Two opposed angular contact bearings in one bore of an aluminium block carry the worm of a telescope drive, and this piece closes the bore and sets their preload of about 150 N. The bearings are 22 mm across and go in through the same opening; the outer one's face lies 8 mm below the block's surface, where its turning inner ring measures 13 mm across and the standing outer ring fills the rest. It is adjusted through a 25 mm hole in a wall in front of the block, must hold its setting against up to 950 N of worm thrust outdoors, and is needed 400 times a year.

The opening must pass a 22 mm bearing, and the plug must pass a 25 mm hole. M24 × 1 fits between them: its core in the block is about 22.9 mm. The fine pitch also makes a small preload easy to set, and thread lock holds it.

The plug is 8 mm long, so it ends flush with the block. Of that, 5.5 mm is thread and 2.5 mm is a nose 21.6 mm across that reaches the bearing. The nose is hollowed 1 mm deep over 18 mm, so that its rim bears on the outer ring and the 13 mm inner ring turns freely.

Stainless 303 is turned and threaded from 25 mm bar. It keeps a crisp slot through repeated setting and needs no plating in dew. The slot is 2.2 mm wide and 2 mm deep, right across the outer face, for a wide blade through the wall.

The model, in FreeCAD:

```python
"""Worm plug. M24 x 1; its rim bears on one outer ring and preloads both of the worm's bearings."""

import math
import FreeCAD as App
import Part
from FreeCAD import Vector

WORM_BEARING_D = 22
WORM_PLUG_THREAD = 24
WORM_PLUG_L = 5.5
WORM_PLUG_NOSE = 2.5


def section(profile):
    """A face from corners (radius, z, chamfer)."""
    corners = []
    for before, (r, z, *edge), after in zip(profile[-1:] + profile, profile, profile[1:] + profile[:1]):
        corner = Vector(r, 0, z)
        if edge:
            for p in (before, after):
                t = edge[0] / math.dist(p[:2], (r, z))
                corners.append(corner + (Vector(p[0], 0, p[1]) - corner) * t)
        else:
            corners.append(corner)
    return Part.Face(Part.makePolygon(corners + corners[:1]))


def turned(profile):
    return section(profile).revolve(Vector(0, 0, 0), Vector(0, 0, 1), 360)


WORM_PLUG = [(0, 1), (WORM_BEARING_D / 2 - 2, 1), (WORM_BEARING_D / 2 - 2, 0), (WORM_BEARING_D / 2 - 0.2, 0, 0.3), (WORM_BEARING_D / 2 - 0.2, WORM_PLUG_NOSE), (WORM_PLUG_THREAD / 2, WORM_PLUG_NOSE, 0.6),
             (WORM_PLUG_THREAD / 2, WORM_PLUG_NOSE + WORM_PLUG_L, 0.6), (0, WORM_PLUG_NOSE + WORM_PLUG_L)]

plug = turned(WORM_PLUG)
slot = Part.makeBox(WORM_PLUG_THREAD + 2, 2.2, 2,
                    Vector(-(WORM_PLUG_THREAD + 2) / 2, -2.2 / 2, WORM_PLUG_NOSE + WORM_PLUG_L - 2))
plug = plug.cut(slot)

result = plug
Part.show(result)
```
